Users want to watch their tubes while the shaker runs, so the cover must be clear. It comes off upward with one gloved hand and under 15 N, and must stay on at 1,800 rpm on a 1.5 mm radius, which is 53 m/s² sideways.

Heights count from the ledge it stands on, x and y from its middle. The tray's seat round that ledge is 127.4 × 87.4 mm, with a pocket of 12 × 1.2 mm at the middle of the rear.

Three spring clips, each 12 mm wide, press inward with about 2 N at 18 mm height: one at the middle of the right side, two at the rear at x ±40.

Inside stands a block of 103.4 × 75.9 mm at up to 100 °C. Capped tubes in it reach about 33 mm up. The lid is wiped with 70% ethanol. Plan for 2,000 a year.

Polycarbonate is clear and tough, and it keeps its shape near a 100 °C block, where acrylic begins to soften. The lid is moulded in a polished tool, gated at the rear rim, where the tray's pocket takes the mark.

It is a plain box, 127 × 87 mm at the foot, which leaves 0.2 mm a side in the seat. At 40 mm high with a 1.6 mm top, it clears the tubes by about 5 mm. Walls of 2 mm, with 1° of draft, keep it near 60 g, so it pulls with 0.06 × 53 = 3.2 N at full speed. That is well over the single right-hand clip's 2 N, so expect it to tick in its seat.

Each clip drops into a channel 17 mm wide and 0.25 deep. The channel's lower end, a 1 mm ramp at 15.5 to 16.5 mm height, holds the lid down but lets the clip slide out when pulled. Hollows of 33 × 22 mm, 0.5 deep, mark the grip in front and behind.

The model, in build123d:

```python
"""Lid."""

from build123d import *

CUT = Mode.SUBTRACT
DRAFT = 1
LID_W = 127
LID_D = 87
LID_H = 40
LID_R = 3
LID_WALL = 2
THUMB_W, THUMB_H, THUMB_R, THUMB_DEPTH, CHANNEL_W, CHANNEL_Z, CHANNEL_DEPTH, CHANNEL_RAMP = 33, 22, 7, 0.5, 17, 16.5, 0.25, 1
CLIPS = [Location((LID_W / 2, 0)), *[Location((x, LID_D / 2), 90) for x in (-40, 40)]]  # x points away from the lid


def lid_body(inset):
    with BuildPart() as body:
        with BuildSketch():
            RectangleRounded(LID_W - 2 * inset, LID_D - 2 * inset, LID_R - inset + 0.5)
        extrude(amount=LID_H - 0.8 * inset, taper=DRAFT)
        fillet(body.edges().group_by(Axis.Z)[-1], 0.5 if inset else 1.5)
    return body.part


lean = Location((0, 0, 0), (0, -DRAFT, 0))
with BuildPart() as channel:  # its lower end is the detent that a clip holds
    with BuildSketch(Plane.XZ):
        Polygon((0, CHANNEL_Z - CHANNEL_RAMP), (1, CHANNEL_Z - CHANNEL_RAMP), (1, LID_H + 1), (-CHANNEL_DEPTH, LID_H + 1), (-CHANNEL_DEPTH, CHANNEL_Z), align=None)
    extrude(amount=CHANNEL_W / 2, both=True)
with BuildPart() as thumb:
    with BuildSketch(Plane.YZ):
        with Locations((0, LID_H)):
            RectangleRounded(THUMB_W, 2 * THUMB_H, THUMB_R)
    extrude(amount=THUMB_DEPTH, both=True)
with BuildPart() as lid:
    add(lid_body(0))
    add(lid_body(LID_WALL), mode=CUT)
    with Locations(*[place * lean for place in CLIPS]):
        add(channel.part, mode=CUT)
    with Locations(*[Location((0, side * LID_D / 2), side * 90) * lean for side in (-1, 1)]):
        add(thumb.part, mode=CUT)

result = lid.part
```
